A fan's rotor is pushed into its bearing once, at assembly, and must not come out again. Design the catch.

Zero is the rear end face of the bearing sleeve, positive toward the rear; the sleeve's bore is 3.0 mm. The catch lives in a round room 6.4 mm across, from 0 to 0.95, with a 3.8 mm neck behind it. The shaft is 2.99 mm across and has a groove 2.3 mm in diameter from -0.45 to 1.15. Its tip is a cone that grows from 0.7 mm radius to full size.

When the rotor is pulled forward, it should stop after 0.1 to 0.5 mm. The pull is 0.85 N in use, more in handling. In normal running the catch should carry nothing. It sits in oil at up to 60 °C. 200,000 a year.

The catch has to open by the shaft's full size and close again, so it is a slit ring with two jaws, moulded in acetal. The bore between the jaws is 2.4 mm, and the passing shaft rides on the corners of the 1.5 mm wide jaws, so each jaw moves out √(1.495² - 0.75²) - √(1.2² - 0.75²) = 0.36 mm. On a ring 0.8 mm wide at 2.35 mm mean radius, that strains the back by about 2 x 0.8 x 0.36/(π x 2.35²) = 3.3 %. Acetal takes this; a glass-filled plastic would be likely to crack. The gate sits opposite the slit, which keeps a weld line out of the bent section.

The outside is 5.5 mm, so the spread ring, at 6.2 mm, still fits its room. If it lies fully to one side, 0.45 mm off centre, the near jaw is 0.75 mm from the axis and still meets the shaft's cone.

At 0.8 mm thick, the ring leaves 0.35 mm to the groove's rear shoulder. In running it floats, with 0.05 mm a side round the groove.

CAD program (FreeCAD, mm):

```python
"""Lock ring. A slit ring: the shaft's lead-in spreads its two jaws, and they spring into the groove. It floats in its room"""

import FreeCAD as App
import Part
from FreeCAD import Vector

LOCK_D = 5.5
LOCK_BORE = 2.4
LOCK_T = 0.8
JAW_W = 1.5

ring = Part.makeCylinder(LOCK_D / 2, LOCK_T).cut(Part.makeCylinder(LOCK_D / 2 - LOCK_T, LOCK_T))
jaws = Part.makeBox(
    JAW_W, LOCK_D - LOCK_T, LOCK_T, Vector(-JAW_W / 2, -(LOCK_D - LOCK_T) / 2, 0)
).cut(Part.makeCylinder(LOCK_BORE / 2, LOCK_T))
slit = Part.makeBox(LOCK_D, JAW_W, LOCK_T, Vector(-LOCK_D, -JAW_W / 2, 0))

result = ring.fuse(jaws).cut(slit).removeSplitter()
Part.show(result)
```
